- Job: grey armour on top of a toy dinosaur's head, with brows and nose ridges; the nubs of a crest pass up through it.
- Datum: X from the snout, Z from the floor, on the middle plane.
- Head shell below: gap 0.4. At X 21 it has a shallow vee seat at Z 138.7 with a 5.2 hole; at X 58, a 3.05 hole.
- Teeth plate, from below: its post ends at Z 130 at X 21, with a 2.6 hole.
- Screw through that post: 2.3 x 8, thread-forming, its head seated 1.6 below the post's end.
- Crest: nubs pass up at X 35 to 42, 44 to 53.8, 64 to 72.5 and 74.7 to 81.5. The second is 6.4 wide, the rest 4.4.
- An infrared receiver inside the second nub looks out from Z 134.7, so keep the top ahead of it low.
- A child may pull a brow, near X 60, with 67 N.
- Yearly need: 100,000.

No screw head may show on top, so the cap is pulled down from inside. A 4.7 boss at X 21 reaches down to Z 130 and meets the teeth plate's post; one screw from below clamps cap, head and teeth. A collar round the boss sits in the vee, and a 3 mm peg at X 58 stops the cap turning.

The piece is ABS, moulded and drawn upward, with a 1.6 wall. Brows and ridges are hollow to the same wall, and a 0.8 fillet rounds the creases where they rise. Four windows clear the crest nubs by 0.25 a side.

With its window at Z 134.7, the receiver's view ahead is not free. On the middle the cap reaches about Z 141, 6 above its window, and shades it from a handset dead ahead that stands lower than about 15 degrees. The nose ridges, 16 to either side, reach about Z 142, 7 above the window, and do the same to a handset ahead and to one side. The head beneath already reaches Z 139, so a lower cap can't cure this. The crest's designer is asked to raise the second nub by 8, and the head board's designer to raise the receiver with it, to Z 142.7, just above the ridges. The cap's window lets the taller nub through. Until both rise, the miss stands.

The weak spot is the rear, which no screw holds down. The front edge stands 0.4 clear of the head, so with the rear free a 67 N pull at X 60 would tip the cap about the front of its collar, at best X 17.3, and put at least 67 x 42.7 / 3.7 = 770 N on the screw. The boss has 14.7 mm² of ABS, which gives at about 40 MPa or 590 N.

So a pad round the peg, from X 55 to 63 and 24 wide, fills the gap but for 0.05, and is cemented to the head, which is ABS too. It has 185 mm², and section moduli of 768 mm³ across and 256 mm³ along the head. With the brow gripped 17 off the middle, the pull puts 67 / 185 + 67 x 17 / 768 + 67 x 1 / 256 = 2.1 MPa on the cement at the pad's edge, where a sound solvent joint in ABS holds about 5. A pad 12 wide would end short of the brows' roots, and put about 7 MPa there. That needs a test, of the skin beside the pad too. The head can't be opened once the cap is cemented, so the receiver is tried first.

The model, in CadQuery:

```python
"""Head cap."""

import math
import cadquery as cq


def tan(degrees):
    return math.tan(math.radians(degrees))


def box(x0, y0, x1, y1, radius=0.0):
    return [(x0, y0, radius), (x1, y0, radius), (x1, y1, radius), (x0, y1, radius)]


WALL = 1.6
GAP = 0.4  # between shells that lie over one another
LAYER = WALL + GAP
RELIEF = 0.5  # depth of engraved lines and panels
HEAD = [
    (0.5, 111, 11.5, 136, 16, 0.18, 6, 4), (13, 107.2, 21, 139.3, 16.5, 0.18, 6, 4), (26.5, 103.4, 31, 137.2, 16.5, 0.22, 4.5, 4),
    (37, 95, 41, 132.2, 17, 0.33, 3, 3.5), (45, 90.5, 49, 130.3, 20, 0.38, 3, 3.5), (56, 87, 57, 130, 22, 0.4, 3.5, 4),
    (68, 84, 66, 128.5, 22.2, 0.38, 3.5, 3.5), (77, 84, 74, 124, 21.3, 0.38, 3.5, 3), (84.5, 85, 82.5, 116, 19.5, 0.4, 3.5, 2.5)]
HEAD_ENDS = ((6, 2, 2.5), (12, 4, 2.2))
CAP_EDGE = [(0, 128, 0), (15, 128.5, 1), (26, 133.5, 14), (36, 130, 14), (46, 120, 1), (50, 125, 5), (57.5, 128, 8), (65.5, 122, 8), (66.5, 109.5, 1), (75, 106, 10), (95, 104, 0), (95, 150, 0), (0, 150, 0)]
NOSE_RIDGE = [(11, -17.5, 11, -9, 9, 0.35, 2.4, 1.6), (17, -18.5, 17, -8, 16.5, 0.3, 2.6, 1.5), (26, -18.8, 26, -8, 18.3, 0.3, 2.6, 1.5), (34, -18.8, 34, -8, 12, 0.35, 2.4, 1.6), (44, -19, 44, -9, 5, 0.4, 2.2, 2)]
NOSE_RIDGE_Z = 124
BROW = [(45, -21.7, 45, -8.6, 22, 0.45, 4, 2.8), (51, -24.2, 51, -7.5, 29.5, 0.35, 4.2, 2.5), (58, -25.7, 58, -7.5, 31.5, 0.35, 4.1, 2.4), (66, -25.7, 66, -8.5, 27.5, 0.4, 4, 2.6), (75.5, -23, 75.5, -9.5, 19, 0.45, 3.6, 2.8)]
BROW_Z = 104
CAP_CREASES, CREASE_R = [(27.5, -12.5, 138), (65, -13.5, 129)], 0.8  # a point where the nose ridge rises from the cap, and one where the brow does; their blend
NOSE_VALLEY = [(5, -7.5), (14, -6.5), (30, -5.5)]  # x, y
EYELID = [(44, 108, 0), (47.6, 126.7, 2), (50.9, 129.8, 4), (57.7, 130.8, 15), (64.6, 128.4, 5), (67.3, 123.4, 3), (68.6, 104.5, 0)]
CREST_NUBS = [[(35, 130, 0), (35.5, 139.8, 0.8), (41, 137.5, 1), (42, 128, 0)], [(44, 123, 0), (44.2, 144.3, 0.8), (53.6, 144.1, 0.8), (53.8, 123, 0)],  # the second at the height asked of the crest
              [(64, 123, 0), (64.8, 134, 0.8), (71.5, 130.5, 1), (72.5, 118, 0)], [(74.7, 118, 0), (75.2, 128.5, 0.8), (81, 123, 2), (81.5, 112, 0)]]
PILOT_D = 1.84
BOSS_D = 4.7
TUBE_D = 7.4
LEAD = 0.3  # chamfer that leads a peg into its seat
LEAN = 3
CAP_SCREW_X, CAP_SEAT_Z, CAP_JOINT_Z, CAP_PEG_X, CAP_PEG_D = 21, 138.7, 130, 58, 3
CAP_PAD, CAP_PAD_Y, CEMENT = box(55, 126, 63, 135), 12, 0.05  # the pad's place in the side view, half its width, and the room for its cement
CREST_TS = (2.2, 3.2, 2.2, 2.2)
SIDE = cq.Plane.XZ()  # side outlines (x, z) lie here, and rise toward the left flank
XY = cq.Plane.XY()
ALL = 300  # longer than any piece


def running(steps):
    """The running total of these steps, from 0."""
    totals = [0]
    for step in steps:
        totals.append(totals[-1] + step)
    return totals


def reached(marks, s):
    """The index of the last of these rising marks that s has reached."""
    return sum(mark <= s for mark in marks) - 1


def closed(faces):
    """The solid that these faces enclose."""
    return cq.Solid.makeSolid(cq.Shell.makeShell(faces))


def arch(a, b, rise, crest, fullness, slope, spans):
    """A rib from a to b that stands out by rise at the share crest of its length. Fullness: 2 an ellipse, 6 nearly square."""
    top, fine = a + (b - a) * crest, []
    for foot, n, turns in ((a, fullness[0], range(60)), (b, fullness[1], range(60, -1, -1))):
        lean = min(slope * rise.Length / (foot - top).Length, 0.6)
        for k in turns:
            out, up = (abs(f(k * math.pi / 120)) ** (2 / n) * (k != zero) for f, zero in ((math.cos, 60), (math.sin, 0)))
            fine.append((top + (foot - top) * (out * (1 - lean * up)) + rise * up, (top - foot) * lean + rise))
    run = running((q[0] - p[0]).Length for p, q in zip(fine, fine[1:]))
    points = [a]
    for k in range(1, spans):
        s = run[-1] * k / spans
        i = reached(run, s)
        points.append(fine[i][0] + (fine[i + 1][0] - fine[i][0]) * ((s - run[i]) / (run[i + 1] - run[i])))
    points.append(b)
    ways = [fine[0][1].normalized() * (run[-1] / spans), fine[-1][1].normalized() * (-run[-1] / spans)]
    return cq.Edge.makeSpline(points, tangents=ways, parameters=[float(k) for k in range(spans + 1)], scale=False)


def set_back(rise, fullness):
    """How far a rounded, drafted end has fallen back at that share of its height."""
    return 0.15 * rise + 0.85 * (1 - (1 - rise**fullness) ** (1 / fullness))


def risen(back, fullness):
    low, high = 0.0, 1.0
    for _ in range(30):
        middle = (low + high) / 2
        low, high = (middle, high) if set_back(middle, fullness) < back else (low, middle)
    return high


def hull(ribs, start, end, inset=0.0, at=SIDE, draft=2.0, spans=14, count=24):
    """Half a sculpted body, standing on the plane at, lofted through ribs (x0, y0, x1, y1, height, crest, fullness 0, fullness 1).
    start, end: (depth, corner radius, fullness) rounds that end off. inset gives the skin that far inside."""
    steps = [(math.dist(a[:2], b[:2]) + math.dist(a[2:4], b[2:4])) / 2 for a, b in zip(ribs, ribs[1:])]
    knots = running(steps)
    rates = [[(v - u) / h for u, v in zip(a, b)] for a, b, h in zip(ribs, ribs[1:], steps)]
    slopes = [rates[0], *([2 * p * q / (p + q) if p * q > 0 else 0 for p, q in zip(a, b)] for a, b in zip(rates, rates[1:])), rates[-1]]
    reach = 0.4 * min(steps)

    def between(s):
        k = min(max(reached(knots, s), 0), len(steps) - 1)
        t, h = (s - knots[k]) / steps[k], steps[k]
        if not 0 <= t <= 1:
            return [a + (b - a) * t for a, b in zip(ribs[k], ribs[k + 1])]
        return [(1 + 2 * t) * (1 - t) ** 2 * a + t * (1 - t) ** 2 * h * p + t * t * (3 - 2 * t) * b + t * t * (t - 1) * h * q for a, b, p, q in zip(ribs[k], ribs[k + 1], slopes[k], slopes[k + 1])]

    def station(share, inset):
        """The rib at that share of the length. Rounded ends take the same share of every skin, so that the skins nest."""
        s = share * knots[-1]
        backs = [(how, min(way / how[0], 1), side) for how, way, side in ((start, s, 1), (end, knots[-1] - s, -1))]
        s += sum(side * inset * (1 - back) for _, back, side in backs)
        near = [between(s + k * reach) for k in (-2, -1, 0, 1, 2)]
        r = [(a + 2 * b + c) / 4 for a, b, c in zip(*near[1:4])]
        feet = [cq.Vector(r[0], r[1]), cq.Vector(r[2], r[3])]
        across = (feet[1] - feet[0]).normalized()
        moves = [cq.Vector(near[4][i] - near[0][i], near[4][i + 1] - near[0][i + 1]) for i in (0, 2)]
        slants = [min(m.Length / m.cross(across).Length, 2.2) for m in moves]
        height, corner = r[4] - inset * math.hypot(1, (near[4][4] - near[0][4]) / (4 * reach)), 0
        for (depth, radius, n), back, _ in backs:
            height *= risen(back, n)
            corner += max(radius - inset, 0.5) * (1 - math.sqrt(1 - (1 - back) ** 2))
        feet = [f + across * (side * (inset * slant + corner)) for f, side, slant in zip(feet, (1, -1), slants)]
        return feet[0], feet[1], height, r[5], r[6:8], max(slants)

    low, high = (how[0] * set_back(0.08, how[2]) / knots[-1] for how in (start, end))
    shares = [low + (1 - high - low) * (1 - math.cos(math.pi * k / 160)) / 2 for k in range(161)]
    fine = [station(share, 0) for share in shares]
    run = running(math.hypot(((q[0] - p[0]).Length + (q[1] - p[1]).Length) / 2, q[2] - p[2]) for p, q in zip(fine, fine[1:]))
    arches = []
    for k in range(count):
        s = run[-1] * k / (count - 1)
        i = min(reached(run, s), 159)
        a, b, height, crest, fullness, slant = station(shares[i] + (shares[i + 1] - shares[i]) * (s - run[i]) / (run[i + 1] - run[i]), inset)
        arches.append(arch(at.toWorldCoords(a), at.toWorldCoords(b), at.zDir * height, crest, fullness, tan(draft) * slant, spans))
    loft = cq.Solid.makeLoft([cq.Wire.assembleEdges([a]) for a in arches])
    skin = next(face for face in loft.Faces() if face.geomType() == "BSPLINE")
    rims = sorted(skin.Edges(), key=lambda e: abs(at.toLocalCoords(e.positionAt(0.5)).z))
    chords = [cq.Edge.makeLine(e.startPoint(), e.endPoint()) for e in rims[2:]]
    loops = [[*rims[:2], *chords], *([e, c] for e, c in zip(rims[2:], chords))]
    return closed([skin, *(cq.Face.makeFromWires(cq.Wire.assembleEdges(loop)) for loop in loops)])


def outline(corners, base=0.0, at=SIDE):
    """A closed outline through corners (x, y, radius)."""
    points = [cq.Vector(c[0], c[1]) for c in corners]
    ways = [(q - p).normalized() for p, q in zip(points, points[1:] + points[:1])]
    bends = []
    for k, (p, corner) in enumerate(zip(points, corners)):
        turn = math.atan2(ways[k - 1].cross(ways[k]).z, ways[k - 1].dot(ways[k]))
        radius = corner[2]
        leg = radius * math.tan(abs(turn) / 2)
        middle = p + (ways[k] - ways[k - 1]).normalized() * (radius / math.cos(turn / 2) - radius)
        bends.append((p - ways[k - 1] * leg, middle, p + ways[k] * leg))
    path = cq.Workplane(at).workplane(offset=base).moveTo(bends[-1][2].x, bends[-1][2].y)
    for (first, middle, last), corner in zip(bends, corners):
        path = path.lineTo(first.x, first.y)
        if corner[2]:
            path = path.threePointArc((middle.x, middle.y), (last.x, last.y))
    return path.close()


def pad(x0, y0, x1, y1, base, top, radius=0.0, draft=1.5, at=SIDE):
    """A box outline raised from base to top with draft."""
    inset = (top - base) * tan(draft)
    foot = box(x0, y0, x1, y1, radius)
    head = box(x0 + inset, y0 + inset, x1 - inset, y1 - inset, radius - inset if radius else 0)
    return cq.Solid.makeLoft([outline(foot, base, at).val(), outline(head, top, at).val()], True)


def prism(corners, base=-ALL / 4, top=ALL / 4, at=SIDE):
    """An outline carried straight from base to top."""
    return outline(corners, base, at).extrude(top - base)


def post(x, d, base, top, draft=0.5):
    """A round boss or hole: d across at base, and drawn in by its draft toward top."""
    length = top - base
    return cq.Solid.makeCone(d / 2, d / 2 - length * tan(draft), length, cq.Vector(x, 0, base))


def peg(x, d, base, top, draft=0.5, lead=LEAD):
    """A hanging post whose tip is chamfered."""
    shank = top + lead
    r = d / 2 - (base - shank) * tan(draft)
    return (
        cq.Workplane("XZ", origin=(x, 0, 0))
        .polyline([(0, base), (d / 2, base), (r, shank), (r - lead, top), (0, top)])
        .close()
        .revolve(360, (0, 0), (0, 1))
    )


def strip(points, width=0.8):
    """The outline of a groove or rib that runs through these points."""
    points = [cq.Vector(*p) for p in points]
    normals = [cq.Vector(a.y - b.y, b.x - a.x).normalized() for a, b in zip(points, points[1:])]
    mitres = [(a + b) * (width / 2 / (1 + a.dot(b))) for a, b in zip([normals[0], *normals], [*normals, normals[-1]])]
    return [(*(p + m * side).toTuple()[:2], 0) for side in (1, -1) for p, m in list(zip(points, mitres))[::side]]


def level(z):
    return cq.Plane((0, 0, z), (1, 0, 0), (0, 0, 1))


def skull(inset):
    return hull(HEAD, *HEAD_ENDS, inset=inset, count=28, spans=16)


def cap_seat():
    """The cap's collar sits in a shallow vee, whose flanks draw from the head's moulds."""
    return pad(CAP_SCREW_X - 5, CAP_SEAT_Z, CAP_SCREW_X + 5, 141, 0, 5, draft=LEAN)


def cap_bumps(inset=0.0):
    return [hull(NOSE_RIDGE, (4, 1, 2), (4, 1, 2), inset, level(NOSE_RIDGE_Z - inset / 100), count=16, spans=10),
            hull(BROW, (4, 2, 2.6), (5, 2, 2.6), inset, level(BROW_Z - inset / 100), count=16, spans=10)]


def crest_windows():
    return [pad(nub[0][0] - 0.3, -half - 0.25, nub[3][0] + 0.3, half + 0.25, nub[3][1], 143, radius=0.3, draft=-0.7, at=XY) for nub, half in zip(CREST_NUBS, CREST_TS)]


room = (
    cq.Workplane(obj=skull(-GAP))
    .union(cq.Workplane().newObject(cap_bumps(WALL)))
    .cut(prism(CAP_PAD, 0, CAP_PAD_Y).cut(skull(-CEMENT)))  # leaves the pad that is cemented to the head
)

valley = prism(strip(NOSE_VALLEY, 1.4), 120, 145, at=XY).cut(skull(RELIEF - LAYER))
eyelid = prism(EYELID, 19, 30).intersect(cap_bumps(-RELIEF)[1])
cap = (
    cq.Workplane(obj=skull(-LAYER))
    .cut(valley)
    .union(cq.Workplane().newObject(cap_bumps()))
    .union(eyelid)
    .cut(room)
    .intersect(prism(CAP_EDGE))
)
creases = [min(cap.edges().vals(), key=lambda e: e.distance(cq.Vertex.makeVertex(*point))) for point in CAP_CREASES]
cap = cap.newObject(creases).fillet(CREASE_R)

collar = (
    cq.Workplane("XY", origin=(CAP_SCREW_X, 0, CAP_JOINT_Z))
    .circle(TUBE_D / 2)
    .extrude(CAP_SEAT_Z + 1.6 - CAP_JOINT_Z)
    .intersect(cap_seat())
)
cap = cap.union(collar).mirror("XZ", union=True)
cap = cap.union(post(CAP_SCREW_X, BOSS_D, CAP_JOINT_Z, CAP_SEAT_Z + 0.5, -0.5))
cap = cap.union(peg(CAP_PEG_X, CAP_PEG_D, 131, 126.5))
cap = cap.cut(post(CAP_SCREW_X, PILOT_D, CAP_JOINT_Z, CAP_JOINT_Z + 9.3))
for window in crest_windows():
    cap = cap.cut(window)

result = cap
```
